- Keeps a moving lever on its pin in a children's building kit, and is put on and pulled off with the fingers.
- Pin: 4 mm across, with a socket in its end, 3.2 mm deep, for a round stem of 1.9 mm. Small ribs in the socket grip the stem.
- Lever: its eye is about 6.5 mm wide, on some pins 5 mm longer one way, and ends 0.1 to 0.15 mm below the pin's end. It must stay free to turn, however hard the cap is pushed.
- Neighbours: the next cap's axis comes as close as 11 mm. On some pins a rib on the lever starts 5 mm from the pin's axis and stands 0.5 mm above the pin's end.
- Room outward: 10 mm from the pin's end.
- Push: 40 N at most.
- Six in each robot, 600,000 a year.

A cap that pressed on the lever would stop the robot, so this one stops on the pin instead. Under the cap a cross of 1 mm ribs meets the pin's end, and the eye keeps its 0.1 mm or more of play.

The head is 9 mm across. That overlaps the eye's width on either side and still leaves 2 mm when two caps pass at 11 mm, and 0.5 mm to the lever's rib.

The stem is a plain 1.9 mm cylinder, 3 mm long, with a lead-in. It has no draft, as the socket's ribs grip it.

Fingers need something to hold: eight flutes round the rim and a fin on top, 1.6 mm thick. With the fin the cap stands 6.8 mm out, inside its room.

At 600,000 a year it is moulded in ABS. A solid head would sink as it cools, so pockets between the ribs of the cross core it out and leave 1.4 to 1.9 mm under the dome, beside the fin.

The model, in build123d:

```python
"""Cap. Origin on its rim; the stem points down, the fin runs along x."""

import math
from build123d import *

DRAFT = 1
RIB_DRAFT = 0.5
WALL = 1.2
EDGE = 0.4  # half the radius round the head's top
LEAD_IN = 0.3
SLOT_WALL = 1
THRUST = 0.1
STEM_D = 1.9
STEM_L = 3
CAP_D, CAP_HIGH, CAP_ROOM_D, DOME_D, DOME_HIGH = 9, 4.6, 5.8, 6.6, 0.8
FLUTES, FLUTE_D, FLUTE_DEEP = 8, 2.6, 0.6
FIN_THICK, FIN_HIGH, FIN_R = 1.6, 2.2, 3.5


def polar(radius, angle, centre=(0, 0)):
    return (centre[0] + radius * math.cos(math.radians(angle)), centre[1] + radius * math.sin(math.radians(angle)))


def narrowed(d, length, draft):
    return d - 2 * abs(length) * math.tan(math.radians(draft))


def rise(sketch, z0, z1, draft=0, mode=Mode.ADD):
    """Extrudes a sketch from height z0 to z1; it narrows toward z1 by the draft."""
    faces = [Pos(0, 0, z0) * face for face in sketch.faces()]
    faces = [face if face.normal_at().Z * (z1 - z0) > 0 else -face for face in faces]
    return extrude(faces, amount=abs(z1 - z0), taper=draft, mode=mode)


def turned(places, profile, mode=Mode.ADD):
    """Revolves a profile of (diameter, z) about an upright axis at each place."""
    outline = [(0, profile[0][1]), *[(d / 2, z) for d, z in profile], (0, profile[-1][1])]
    section = Face(Wire.make_polygon([(r, 0, z) for r, z in outline]))
    with Locations(*places):
        add(Solid.revolve(section, 360, Axis.Z), mode=mode)


def post(places, d, z0, z1, draft=RIB_DRAFT, mode=Mode.ADD):
    """A round post, or a cored hole, of diameter d at z0 that narrows toward z1."""
    turned(places, [(d, z0), (narrowed(d, z1 - z0, draft), z1)], mode)


def pin(places, d, z0, z1, draft=0, lead=LEAD_IN):
    """A pin with a lead-in at its end z1; one that grips has no draft."""
    tip = narrowed(d, z1 - z0, draft)
    turned(places, [(d, z0), (tip, z1 - math.copysign(lead, z1 - z0)), (tip - 2 * lead, z1)])


def domes(places, d, high, z, mode=Mode.ADD):
    """Spherical caps of diameter d that stand on height z; a negative height hangs below it."""
    radius = (d * d / 4 + high * high) / (2 * abs(high))
    half = math.asin(d / 2 / radius) / 2
    middle = (radius * math.sin(half), 0, z + high - math.copysign(radius * (1 - math.cos(half)), high))
    arc = Edge.make_three_point_arc((d / 2, 0, z), middle, (0, 0, z + high))
    section = Face(Wire([Edge.make_line((0, 0, z), (d / 2, 0, z)), arc, Edge.make_line((0, 0, z + high), (0, 0, z))]))
    with Locations(*places):
        add(Solid.revolve(section, 360, Axis.Z), mode=mode)


def level(part, z):
    """The edges that lie flat at height z."""
    return [e for e in part.edges() if abs(e.bounding_box().min.Z - z) < 1e-4 and abs(e.bounding_box().max.Z - z) < 1e-4]


with BuildPart() as cap:
    post([(0, 0)], CAP_D, 0, CAP_HIGH, DRAFT)
    fillet(level(cap, CAP_HIGH), 2 * EDGE)
    domes([(0, 0)], DOME_D, DOME_HIGH, CAP_HIGH)
    flutes = [polar((CAP_D + FLUTE_D) / 2 - FLUTE_DEEP, 360 * (k + 0.5) / FLUTES) for k in range(FLUTES)]
    post(flutes, FLUTE_D, 0, CAP_HIGH, -DRAFT, Mode.SUBTRACT)
    with BuildPart(mode=Mode.PRIVATE) as fin:
        with Locations((0, 0, CAP_HIGH + FIN_HIGH - FIN_R)):
            Cylinder(FIN_R, FIN_THICK, rotation=(90, 0, 0))
        fillet(fin.edges().filter_by(GeomType.CIRCLE), FIN_THICK / 2 - THRUST)
        split(bisect_by=Plane.XY.offset(CAP_HIGH - THRUST))
    add(fin.part)
    with BuildSketch(mode=Mode.PRIVATE) as pockets:  # the cross between them stops on the pin's end
        Circle(CAP_ROOM_D / 2)
        Circle(STEM_D / 2 + THRUST, mode=Mode.SUBTRACT)
        Rectangle(CAP_D, SLOT_WALL, mode=Mode.SUBTRACT)
        Rectangle(SLOT_WALL, CAP_D, mode=Mode.SUBTRACT)
    rise(pockets.sketch, 0, CAP_HIGH - WALL, RIB_DRAFT, Mode.SUBTRACT)
    pin([(0, 0)], STEM_D, 0, -STEM_L)

result = cap.part
```
